- Outlet fitting near the lowest point of a drone's 16 litre pesticide tank. Datum: the outside of the tank's belly, z into the tank.
- Tank: HDPE, 3 mm wall, with a 32 mm round hole. The joint must be permanent and leak-free without a loose seal.
- Below, a bought elbow screws in: M16 x 1.5, 14 mm of thread, its seal on a face at z = -24.
- A strainer, 13 mm across and 22 mm long, stands on that thread's end, comes out with the elbow, and needs liquid all round it.
- Flow: 2.4 L/min. Head: about 0.2 m of liquid, plus the craft's shaking.
- One per craft, 600 a year.

A permanent joint without a seal means a weld, and HDPE welds reliably only to itself. So the sump is HDPE, and it is round so that it can be spun against the tank. At 600 a year, turning from bar is cheaper than owning a mould.

A 31.7 mm spigot, as long as the wall is thick, centres it in the hole. The flange round it is 42 mm across, which leaves a weld face about 5 mm wide.

The M16 x 1.5 thread fills the lowest 14 mm, with 8 to 13 mm of plastic round it, since a thread in soft HDPE needs backing. Above it the bore opens through a cone to 24 mm. That leaves 5.5 mm round the strainer for the flow. A 5 mm bevel takes the lower outside corner off and still leaves a flat 32 mm across for the elbow's seal.

CAD program (FreeCAD, mm):

```python
"""Sump."""

import FreeCAD as App
import Part
from FreeCAD import Vector

TANK_WALL = 3
SUMP_D = 42
SUMP_H = 24
SUMP_HOLE = 32
OUTLET_D = 16
OUTLET_THREAD = 14


def turned(profile):
    """Revolves corners (r, z) about z."""
    points = [Vector(r, 0, z) for r, z in profile]
    face = Part.Face(Part.makePolygon(points + points[:1]))
    return face.revolve(Vector(0, 0, 0), Vector(0, 0, 1), 360)


SUMP_OUTSIDE = [(SUMP_HOLE / 2 - 0.15, TANK_WALL), (SUMP_HOLE / 2 - 0.15, 0), (SUMP_D / 2, 0), (SUMP_D / 2, 5 - SUMP_H), (SUMP_D / 2 - 5, -SUMP_H)]
SUMP_INSIDE = [(OUTLET_D / 2, -SUMP_H), (OUTLET_D / 2, OUTLET_THREAD - SUMP_H), (12, OUTLET_THREAD + 4 - SUMP_H), (12, TANK_WALL)]

sump = turned([*SUMP_OUTSIDE, *SUMP_INSIDE])

result = sump
Part.show(result)
```
